- Sets the spring force on a sewing machine's presser foot, by hand from above, and steadies the top of the foot's bar.
- Datum: the top face of the head, on the bar's axis.
- Head: M12 x 1 thread, 12 mm deep from the top face. A hexagon locknut, 18 mm across its flats and 6 mm high, lies on it.
- Bar: 8 mm, ground. Its end is 14 mm below the datum with the foot up, and 34 mm below with it down.
- Spring round the bar: 11 mm outside, 8.8 inside. Its upper end bears 42 mm below the datum with 20 to 30 N.
- An oil fitting, 7 mm high, stands 9.5 mm from the axis.
- Lint and a little oil; 200 a year.

One turned piece can be screw, spring seat and guide together. Free-cutting steel suits the long fine thread, and nickel keeps it clean where fingers touch it. The load of 30 N is trivial for M12.

The piece is 71 mm long. Its lower end stands 42 mm below the head's top and bears on the spring with the ring round its bore. The bore is 8.03 for the 8 mm bar and 32 mm deep. With the foot down it still holds 8 mm of the bar, and with the foot up 28 mm. The 4 mm left above the bar is the room for screwing the adjuster down.

In a blind bore the bar pumps air. With the drill's point counted, lifting the foot squeezes 24.8 mm of air into 4.8 mm. Until the air leaks past the bar, that adds up to 21 N to the lift, and lowering the foot takes up to 4 N from its pressure. So a 3 mm hole runs along the axis, from the top of the head into the bore, and lets the air in and out. 

A plain head, 16 mm across and 10 mm high, gives the fingers a grip. Its underside is 19 mm above the datum, clear of locknut and oil fitting. A 0.6 mm chamfer starts the thread.

The hexagon locknut can't be turned down beside the oil fitting: its corners reach 10.4 mm from the axis, and the fitting stands at 9.5 mm. A round knurled nut, M12 x 1, 18 mm across and 6 mm high, is asked of the locknut's designer in its place. It clears the fitting by 0.5 mm, and the adjuster's thread takes it as it is.

The model, in build123d:

```python
"""Adjuster. Sets the foot spring and guides the bar; M12 x 1.

z = 0 is its lower end, 42 below the top face of the head; z points up.
"""

from build123d import *

BAR_D = 8
VENT_D = 3  # lets out the air that the bar would pump
ADJUSTER_Z = (220, 291)  # its lower end and its top, above the sewing table; the head's top face is at 262


def outline(points):
    """A closed sketch through (x, y) or (x, y, corner radius)."""
    with BuildSketch() as sketch:
        corners = [point[:2] for point in points]
        area = sum(a[0] * b[1] - b[0] * a[1] for a, b in zip(corners, corners[1:] + corners[:1]))
        Polygon(*(corners if area > 0 else corners[::-1]), align=None)
        for x, y, radius in (point for point in points if len(point) == 3):
            fillet(sketch.vertices().sort_by_distance((x, y, 0))[0], radius)
    return sketch.sketch


def turned(profile, mode=Mode.ADD):
    """Revolves (radius, z) points about z."""
    revolve(Plane.XZ * outline(profile), Axis.Z, mode=mode)


length = ADJUSTER_Z[1] - ADJUSTER_Z[0]
with BuildPart() as adjuster:
    turned([(BAR_D / 2 + 0.015, 0), (5.4, 0), (6, 0.6), (6, length - 10), (7.5, length - 10), (8, length - 9.5), (8, length - 1), (7, length), (VENT_D / 2, length), (VENT_D / 2, 33.5), (BAR_D / 2 + 0.015, 32)])

result = adjuster.part
```
